The cell holder of a hobby car has to stay on a flat circuit board without screws. The hobbyist fits it once, by hand, as one of the last steps.

The holder is polypropylene, 57.2 mm long and 31 mm wide, with its long edges rounded by 1.5 mm underneath. From its centre, openings in the floor begin 24.5 mm toward each end. Nothing should stick to a cell through them. The board's top is smooth there, apart from two 3 mm holes.

Holder and cells weigh about 52 g. Prising out a cell may pull with 10 N. Indoor use only; 100,000 a year.

Double-sided foam tape needs no tool from the user and takes up small unevenness between the two faces. It is 0.5 mm thick, which keeps the holder low.

The pad is a rectangle of 22 x 42 mm. Lengthwise it ends 21 mm from the centre, 3.5 mm short of the floor openings, so no adhesive reaches a cell. Across, it stays 3 mm inside the flat part of the underside. The area is about 920 mm², so a straight 10 N pull gives only 0.011 MPa. Prising at one edge loads it harder, and polypropylene is difficult to stick to, so the tape's grade has to be tested for peel.

A steel-rule die cuts it in one stroke. The corners have a 1 mm radius, which makes them less likely to lift than sharp ones.

The part in FreeCAD (millimetres):

```python
"""Adhesive pad."""

import FreeCAD as App
import Part
from FreeCAD import Vector

PAD_W, PAD_L, PAD_T, PAD_R = 22, 42, 0.5, 1

pad = Part.makeBox(PAD_W, PAD_L, PAD_T, Vector(-PAD_W / 2, -PAD_L / 2, 0))
corners = [
    e for e in pad.Edges
    if e.BoundBox.XLength < 0.01 and e.BoundBox.YLength < 0.01
]
pad = pad.makeFillet(PAD_R, corners)

result = pad
Part.show(result)
```
